The capping head of our bottling machine slides up and down a fixed column, and its rotor turns round the same axis. This part is the link: it slides on the column, doesn't turn, and carries the rotor.

Heights are from the underside of a fixed gear above it.

- Column: 80 mm diameter. Two bushes, 85 outside and 50 long, run on it and should stand as far apart as possible.
- Rotor bearings: 100 × 140 × 20, at −195 to −175 and −45 to −25. The rotor's bore between them is 130.
- Fixed gear: bore 110, 20 thick, with six 9 mm holes on a 130 circle. Above it a tube with the same bore, 10 deep, has M8 threads on that circle. Both must be centred.
- Below, the end of a drive tube comes up to −220.

The rotor weighs about 105 kg and turns at 33.3 rpm. Twelve a year.

Everything here shares one axis, so I turn the part from C45 and grind the two bearing seats to 100.02 mm. About 1 kN hangs on it, which is little for a wall nowhere under 6 mm; the seats and the bores matter more.

The sleeve is 240 mm long, from −215 to 25, and stays 5 mm clear of the drive tube. Each end takes a bush in an 85 mm bore. Between them the bore is 82, so only the bushes touch the column.

A 110 mm shoulder at −25 stops the upper bearing. The foot has an M100 × 2 thread for a lock nut, which holds the lower bearing and with it the rotor's weight.

At the top, a flange 150 across and 12 thick has six 9 mm holes for screws from below. Its 109.95 spigot is 25 high: it fills the gear's 20 mm and enters the tube by 5, which centres both.

CAD program (CadQuery, mm):

```python
"""Head sleeve, drawn upward from its foot: the fixed gear's underside, from which the heights are given, is at z = 215."""

import cadquery as cq

CLEAR = {4: 4.5, 5: 5.5, 6: 6.6, 8: 9, 10: 11, 12: 13.5}
TUBE_BOLTS = (65, 15, 360, 6)  # radius, start angle, sweep, count

edge = 0.5  # chamfer on the square corners

# (radius, z), up the outside and back down the bore
section = [
    # M100 x 2 at the foot, ground m5 seats
    (100 / 2 - edge, 0),
    (100 / 2, edge),
    (100 / 2, 20),
    (100.02 / 2, 23),
    (100.02 / 2, 190),
    (110 / 2 - edge, 190),
    (110 / 2, 190 + edge),
    (110 / 2, 203),
    (150 / 2 - edge, 203),
    (150 / 2, 203 + edge),
    (150 / 2, 215 - edge),
    (150 / 2 - edge, 215),
    (109.95 / 2, 215),
    (109.95 / 2, 240 - edge),
    (109.95 / 2 - edge, 240),
    # bore
    (85 / 2 + edge, 240),
    (85 / 2, 240 - edge),
    (85 / 2, 190),
    (82 / 2 + edge, 190),
    (82 / 2, 190 - edge),
    (82 / 2, 50 + edge),
    (82 / 2 + edge, 50),
    (85 / 2, 50),
    (85 / 2, edge),
    (85 / 2 + edge, 0),
]

sleeve = cq.Workplane("XZ").polyline(section).close().revolve(360, (0, 0), (0, 1))

bolt_holes = (
    cq.Workplane("XY", origin=(0, 0, 203))
    .polarArray(*TUBE_BOLTS)
    .circle(CLEAR[8] / 2)
    .extrude(12)
)

result = sleeve.cut(bolt_holes)
```
